The tug's lock pin is raised and lowered 50 mm on a small rail. Your part joins everything to the rail's carriage. Datum: the carriage's centre, on your front face, which looks away from the rail.

- Carriage behind you: four M3 threads, 5 deep, on a 25 mm square; it is 58.8 long.
- A 15 mm round steel nose is welded to your front face at the datum and holds the pin 52 mm ahead.
- The actuator's eye, 17.6 wide, lies against your front face, 36 above and 13 to the left. A quick-release pin, 8 in diameter with a 30 mm grip, goes through both.
- A flat guide plate is screwed up against your lower end, 53 below, with two M5 screws 24 apart.

The actuator lifts with 500 N, or up to 600 N when the pin is stuck, and towing pulls the nose with up to 290 N. Before the pin's tip is home in the floor, the train can pull it away from the rail with 325 N, 88 below the datum. The guide plate steadies the pin there, so it pulls your lower end with 520 N, and the nose is pushed back with 195 N. The column behind is 70 wide. 40 a year.

Everything bolts to or passes through one upright face, so a thick plate is simpler than a bracket. I cut it by laser from S235, then drill and tap it.

The release pin sets the thickness: 30 mm of grip less the 17.6 mm eye leaves 12.4, so the plate is 12. That also gives the lower edge room for two M5 threads, 10 deep, in the middle of the thickness. The plate is 46 wide and runs from 53 below, where the guide plate sits, to 48 above, 12 mm past the centre of the 8.2 mm release hole.

A stuck pin loads the upper screws most. The actuator pulls 9 mm ahead of the face and the pin resists at 52, so the couple is 600 × 43 = 25.8 N m. Over the 25 mm square that is about 520 N on each of two M3 screws. The worst case is the train's pull before the pin is home: 325 × 88 = 28.6 N m the other way, or 572 N on each of the lower two, and 81 N more as their share of the pull itself, about 650 N in all. An M3 screw of class 8.8 bears 2.9 kN, so they can take it. Their heads clear the nose by 7 mm, which leaves room for its weld.

CAD program (CadQuery, mm):

```python
"""Pin carrier."""

import cadquery as cq

SIDES = (1, -1)  # left, right
CLEAR = {3: 3.4, 4: 4.5, 5: 5.5, 6: 6.6, 8: 9, 10: 10.5}  # clearance holes for screws
PITCH = {3: 0.5, 4: 0.7, 5: 0.8, 6: 1, 8: 1.25}
PIN_EYE_Z = 241
RELEASE_HOLE = 8.2
CARRIER_X = 44
CARRIER_T = 12
CARRIER_W = 46
CARRIER_EYE = 36
STEADY_Z, STEADY_T, STEADY_SCREWS = 184, 4, [(CARRIER_X + CARRIER_T / 2, s * 12) for s in SIDES]
CARRIAGE_HOLES = [(a * 12.5, b * 12.5) for a in SIDES for b in SIDES]  # miniature profile rail, size 15, long carriage
LIFT_Y = 13


def tapped(body, z, depth, d, places):
    """Blind tapped holes along z from the face at z, with their tap drill's run-out; a negative depth goes down."""
    way, pitch = depth / abs(depth), PITCH[d]
    face = cq.Workplane("XY", origin=(0, 0, z))
    return (
        body.copyWorkplane(face)
        .pushPoints(places)
        .circle(d / 2)
        .cutBlind(depth)
        .copyWorkplane(face)
        .pushPoints(places)
        .circle((d - pitch) / 2)
        .cutBlind(depth + way * 3 * pitch)
    )


def moved(places, u, v):
    return [(a + u, b + v) for a, b in places]


def make_pin_carrier():
    y, low, top = CARRIER_W / 2, STEADY_Z + STEADY_T - PIN_EYE_Z, CARRIER_EYE + 12
    carrier = (
        cq.Workplane("XY", origin=(0, -y, low))
        .box(CARRIER_T, CARRIER_W, top - low, centered=False)
        .edges("|X").edges("<Z").fillet(1)
        .edges("|X").edges(">Z").fillet(5)
        .copyWorkplane(cq.Workplane("YZ"))
        .pushPoints(CARRIAGE_HOLES)
        .circle(CLEAR[3] / 2)
        .cutBlind(CARRIER_T)
        .copyWorkplane(cq.Workplane("YZ"))
        .pushPoints([(LIFT_Y, CARRIER_EYE)])
        .circle(RELEASE_HOLE / 2)
        .cutBlind(CARRIER_T)
    )
    return tapped(carrier, low, 10, 5, moved(STEADY_SCREWS, -CARRIER_X, 0))


result = make_pin_carrier()
```
